We need 800 a year of the fixed part of a drone's outrunner motor. It carries stator and bearings, and it must shed heat and rinse water. Heights are from the mounting face, z = 0.

The mount has a 36.1 mm pilot bore and four M4 screws on a 50 mm circle, at 45° to the x axis, which reach 8 mm up. Three phase leads rise through a grommet 41 mm out along x; its lip is 19 mm across and 2 mm high.

Two 6002 bearings (15 x 32 x 9) lie at z = 4 to 13 and 40 to 49, with a 27.5 mm spacer collar between them. The stator has a 40 mm bore and lies at z = 20 to 42; its windings reach down to 16. The spinning ring, 114 mm outside, starts at z = 15.5, and a spinning boss passes over the centre at z = 51. Thrust is up to 368 N either way along the shaft, and torque 15 N m at peak.

Bearing seats, stator seat and pilot must share one axis, so this is a turned part, in 6061, which also leads heat from the stator to the mount.

Between the bearings the bore narrows to 28 mm. Each bearing seats against one end of that shoulder, so thrust is carried in both directions. The seats are 31.98 mm, a light press, because aluminium grows more than steel when it is warm. The 39.95 mm stator seat leaves about 6 mm of wall over the shoulder and 4 mm round the upper bearing, and a 43 mm step at z = 20 sets the stator's height.

The foot is 60 mm across and 12 mm high, deep enough for the M4 threads. Outside it the disc is 3 mm thick and starts at z = 4, clear of the grommet's lip. Six milled windows between 11 mm spokes let air in and water out, and one is centred on x for the phase leads. A rim rises to z = 14, 1.5 mm short of the spinning ring.

The part in FreeCAD (millimetres):

```python
"""Motor base."""

import math
import FreeCAD as App
import Part
from FreeCAD import Vector

ARM_ANGLES = (45, 135, 225, 315)  # of the four mounting screws, from the x axis
LEAD = 0.5  # lead-in chamfer
MOTOR_D = 114
MOTOR_PCD = 50
MOTOR_PILOT = 36
BEARING_D = 32
BEARING_W = 9
BEARING_ZS = (4, 40)
HUB_TOP = BEARING_ZS[1] + BEARING_W
STATOR_BORE = 40
STATOR_Z = 20
BASE_DISC, BASE_VENTS = (4, 7), (6, 34, 52)  # count, inner and outer radius
SPOKE_W = 11
VENT_R = 4.5


def polar(r, angle, aside=0):
    a = math.radians(angle)
    return r * math.cos(a) - aside * math.sin(a), r * math.sin(a) + aside * math.cos(a)


def about_z(profile):
    """Half section of a round piece from (diameter, z) pairs."""
    points = [Vector(d / 2, 0, z) for d, z in profile]
    return Part.Face(Part.makePolygon(points + points[:1]))


def vents(count, inner, outer, height):
    """Windows between spokes; the first is centred on +x."""
    half = 180 / count
    along_in, along_out = [math.sqrt(r**2 - (SPOKE_W / 2) ** 2) for r in (inner, outer)]
    a = Vector(*polar(along_in, -half, SPOKE_W / 2), 0)
    b = Vector(*polar(along_out, -half, SPOKE_W / 2), 0)
    c = Vector(*polar(along_out, half, -SPOKE_W / 2), 0)
    d = Vector(*polar(along_in, half, -SPOKE_W / 2), 0)
    wire = Part.Wire([
        Part.LineSegment(a, b).toShape(),
        Part.Arc(b, Vector(outer, 0, 0), c).toShape(),
        Part.LineSegment(c, d).toShape(),
        Part.Arc(d, Vector(inner, 0, 0), a).toShape(),
    ])
    window = Part.Face(wire).extrude(Vector(0, 0, height))
    window = window.makeFillet(VENT_R, [e for e in window.Edges if e.BoundBox.ZLength > height / 2])
    return [window.rotated(Vector(0, 0, 0), Vector(0, 0, 1), i * 360 / count) for i in range(count)]


MOTOR_SCREWS = [polar(MOTOR_PCD / 2, a) for a in ARM_ANGLES]
BASE_FOOT_D, BASE_BOSS_TOP, BASE_RIM_TOP, SHOULDER_D = 60, 12, 14, 28
BASE_UNDER = [(MOTOR_PILOT - 1, -2), (MOTOR_PILOT, LEAD - 2), (MOTOR_PILOT, 0), (BASE_FOOT_D, 0), (BASE_FOOT_D, BASE_DISC[0]), (MOTOR_D - 4, BASE_DISC[0]), (MOTOR_D, BASE_DISC[0] + 2), (MOTOR_D, BASE_RIM_TOP)]
BASE_WELL = [(MOTOR_D - 4, BASE_RIM_TOP), (MOTOR_D - 4, BASE_DISC[1]), (BASE_FOOT_D, BASE_DISC[1])]
BASE_HUB = [(BASE_FOOT_D, BASE_BOSS_TOP), (STATOR_BORE + 3, BASE_BOSS_TOP), (STATOR_BORE + 3, STATOR_Z), (STATOR_BORE - 0.05, STATOR_Z), (STATOR_BORE - 0.05, HUB_TOP - LEAD), (STATOR_BORE - 1.05, HUB_TOP)]
BEARING_SEAT = BEARING_D - 0.02  # N7, for a 6002 in aluminium that runs warm
BASE_BORE = [(BEARING_SEAT + 1, HUB_TOP), (BEARING_SEAT, HUB_TOP - LEAD), (BEARING_SEAT, BEARING_ZS[1]), (SHOULDER_D, BEARING_ZS[1]), (SHOULDER_D, BEARING_ZS[0] + BEARING_W),
             (BEARING_SEAT, BEARING_ZS[0] + BEARING_W), (BEARING_SEAT, LEAD - 2), (BEARING_SEAT + 1, -2)]

part = about_z(BASE_UNDER + BASE_WELL + BASE_HUB + BASE_BORE).revolve(Vector(0, 0, 0), Vector(0, 0, 1), 360)
part = part.cut(vents(*BASE_VENTS, BASE_RIM_TOP))
part = part.cut([Part.makeCylinder(4 / 2, BASE_BOSS_TOP, Vector(x, y, 0)) for x, y in MOTOR_SCREWS])  # M4

result = part
Part.show(result)
```
